Three of these hold up the sheet tray in which a cable chain lies, above the 12 mm steel floor plate of a machine track, so 60 are needed a year. The tray's underside is 100 mm above the plate and the tray is 222 mm wide; at one of the three places the chain's end bracket is held down by two M6 screws, 60 mm either side of the tray's centreline, which reach 7 mm below the tray. Chain and cables weigh under 400 N in all, the chain tugs along the tray as the machine travels, and the place is indoors with some weld spatter.

A piece of rectangular hollow section does this with one saw cut at each end. The 100 x 60 mm section stands on its narrow side, so its own height sets the tray's level and nothing has to be folded or built up. The 12 mm corner radii leave a flat foot 36 mm wide, and its welds to the floor plate keep it from tipping when the chain tugs.

The wall is 6 mm, which gives the M6 screws six turns of thread; the holes go through the top wall only, so the screw ends have free space below. All three pieces get the two holes, though only one place uses them. That keeps a single part.

It is 200 mm long, so each end stays 11 mm inside the tray's edge. S355 welds straight to the floor plate.

CAD program (FreeCAD, mm):

```python
"""Tray support. It lies along Y, across the tray; z = 0 is at mid-height, 50 mm above the floor plate."""

import FreeCAD as App
import Part
from FreeCAD import Vector

END_LOW = 100
CHAIN_SCREW_Y = 60
SUPPORT_W = 60
SUPPORT_WALL = 6
SUPPORT_R = 12
SUPPORT_L = 200


def rounded_bar(width, height, radius, length):
    bar = Part.makeBox(width, length, height, Vector(-width / 2, -length / 2, -height / 2))
    return bar.makeFillet(radius, [e for e in bar.Edges if e.BoundBox.YLength > length / 2])


def box_section(width, height, wall, radius, length):
    outer = rounded_bar(width, height, radius, length)
    inner = rounded_bar(width - 2 * wall, height - 2 * wall, radius - wall, length)
    return outer.cut(inner)


support = box_section(SUPPORT_W, END_LOW, SUPPORT_WALL, SUPPORT_R, SUPPORT_L)
for y in (-CHAIN_SCREW_Y, CHAIN_SCREW_Y):
    support = support.cut(Part.makeCylinder(6 / 2, END_LOW, Vector(0, y, 0)))

result = support
Part.show(result)
```
